- One of two pistons on a common stack in a pneumatic gripper; this one also stops the stack at both ends.
- Datum: the end face of the 24.98 mm wedge rod that it sits on; forward is positive.
- Cylinder: 95 mm bore, 6 bar on either side, 15.5 mm stroke.
- Open stop: a 42 mm boss round the rod, 7 high, met at +2, with 8,210 N.
- Closed stop: the floor of a 58 mm recess, 2 deep, met at −5.5, with 7,920 N.
- Behind, also at −5.5: a 24.96 mm spacer with a 14.96 mm nose, 3 mm long with its cone. An M10 screw runs through everything.
- The rod has a 2.7 mm hole at radius 10, to fix the angle.
- Magnetic switches sit outside the bore at one angle, 48°, counted anticlockwise as seen from the front; the rod may be fitted in any of three positions, 120° apart, with its hole at 90, 210 or 330°.
- 5 to 90 °C, 400 a year.

Aluminium 7075-T6, turned and hard anodised, keeps the moving stack light and gives the stops a hard face.

The disc is 94.8 mm across and 10.5 thick, with a groove for a 3.53 mm O-ring. A 44 mm dish, 6 deep, takes in the boss, so the stop costs no height. A 56 mm hub, 3 high, stands behind and gives back thickness where the dish has taken it. On the open stop the boss presses with about 8,210 / 870 mm² = 9.4 N/mm².

The rod sits in a 25 mm pilot, 2 deep, and the spacer's nose in a 15 mm seat from behind. A 2.5 mm pin, pressed in at radius 10, fixes the angle to the rod. Three pockets for 8 × 4 mm magnets lie 120° apart at radius 39. One of them faces the switches in each position of the rod.

The model, in build123d:

```python
"""Front piston. z runs forward from the disc's rear face; the rod's end face, the datum, lies at z = 2.5."""

from math import cos, radians, sin
from build123d import *

REAM_STOCK, REAM_RUN_OUT = 0.2, 1  # the pin's pilot drill is so much smaller, and half the run-out deeper
LEAD_IN = 0.3
EDGE = 0.3
JAW_ANGLES = (90, 210, 330)
ROD_BORE_D = 25
PISTON_D, PISTON_T, PISTON_CHAMFER = 94.8, 10.5, 0.8
PISTON_DISH_D, PISTON_PILOT_DEPTH = 44, 2
FRONT_DISH_DEPTH, REAR_DISH_DEPTH = 6, 4  # this piston's dish, and that of the other piston, which takes a shorter boss
PISTON_HUB_D, PISTON_HUB_H, PISTON_HOLE_D = 56, 3, 10.5
FRONT_SEAT_Z, REAR_SEAT_Z = (PISTON_T - dish - PISTON_PILOT_DEPTH for dish in (FRONT_DISH_DEPTH, REAR_DISH_DEPTH))
NOSE_SEAT_D = 15
NOSE_SEAT_DEPTH = 1.7
MAGNET_R = 39
MAGNET_SEAT_D = 8.1
MAGNET_SEAT_DEPTH = 4.2
CLOCK_PIN_D = 2.5
CLOCK_PIN_R = 10
CLOCK_PIN_DEPTH = 2.5
PISTON_GROOVE_D = 88.7
PISTON_GROOVE_W = 4.4
PISTON_GROOVE_Z = 6.5
SWITCH_ANGLE = 48
DOWN = (Align.CENTER, Align.CENTER, Align.MAX)


def polar(radius, angle):
    return radius * cos(radians(angle)), radius * sin(radians(angle))


def behind(points, z=0):
    """Places on a rear face, for holes that run forward."""
    return [Location((x, y, z), (180, 0, 0)) for x, y in points]


def ahead(points, z):
    return [Location((x, y, z)) for x, y in points]


MAGNETS = [polar(MAGNET_R, SWITCH_ANGLE + a - JAW_ANGLES[0]) for a in JAW_ANGLES]
CLOCK_PIN = polar(CLOCK_PIN_R, JAW_ANGLES[0])


def pocket(d, depth):
    Cylinder(d / 2, depth, align=DOWN, mode=Mode.SUBTRACT)


def countersink(outer_d, inner_d):
    Cone(inner_d / 2, outer_d / 2, (outer_d - inner_d) / 2, align=DOWN, mode=Mode.SUBTRACT)


def seat(d, depth):
    pocket(d, depth)
    countersink(d + 2 * LEAD_IN, d)


def half_section(points):
    """A turned outline, as (radius, z)."""
    with BuildSketch(Plane.XZ, mode=Mode.PRIVATE) as outline:
        Polygon(*points, align=None)
    return outline.sketch


def piston_outline():
    rim, hub, root = PISTON_D / 2, PISTON_HUB_D / 2, PISTON_GROOVE_D / 2
    low, high = PISTON_GROOVE_Z - PISTON_GROOVE_W / 2, PISTON_GROOVE_Z + PISTON_GROOVE_W / 2
    return [(0, -PISTON_HUB_H), (hub - EDGE, -PISTON_HUB_H), (hub, EDGE - PISTON_HUB_H), (hub, 0), (rim - PISTON_CHAMFER, 0),
            (rim, PISTON_CHAMFER), (rim, low), (root, low), (root, high), (rim, high), (rim, PISTON_T - PISTON_CHAMFER),
            (rim - PISTON_CHAMFER, PISTON_T), (0, PISTON_T)]


def piston_bores(dish):
    with Locations((0, 0, PISTON_T)):
        seat(PISTON_DISH_D, dish)
        pocket(PISTON_HOLE_D, PISTON_T + PISTON_HUB_H)
    with Locations((0, 0, PISTON_T - dish)):
        seat(ROD_BORE_D, PISTON_PILOT_DEPTH)


with BuildPart() as piston:
    revolve(half_section(piston_outline()), Axis.Z)
    piston_bores(FRONT_DISH_DEPTH)
    with Locations(*behind([(0, 0)], -PISTON_HUB_H)):
        seat(NOSE_SEAT_D, NOSE_SEAT_DEPTH)
        with Locations((0, 0, -NOSE_SEAT_DEPTH)):
            countersink(NOSE_SEAT_D, PISTON_HOLE_D)
    with Locations(*ahead(MAGNETS, PISTON_T)):
        seat(MAGNET_SEAT_D, MAGNET_SEAT_DEPTH)
    with Locations(*ahead([CLOCK_PIN], FRONT_SEAT_Z)):
        seat(CLOCK_PIN_D, CLOCK_PIN_DEPTH)
        pocket(CLOCK_PIN_D - REAM_STOCK, CLOCK_PIN_DEPTH + REAM_RUN_OUT / 2)

result = piston.part
```
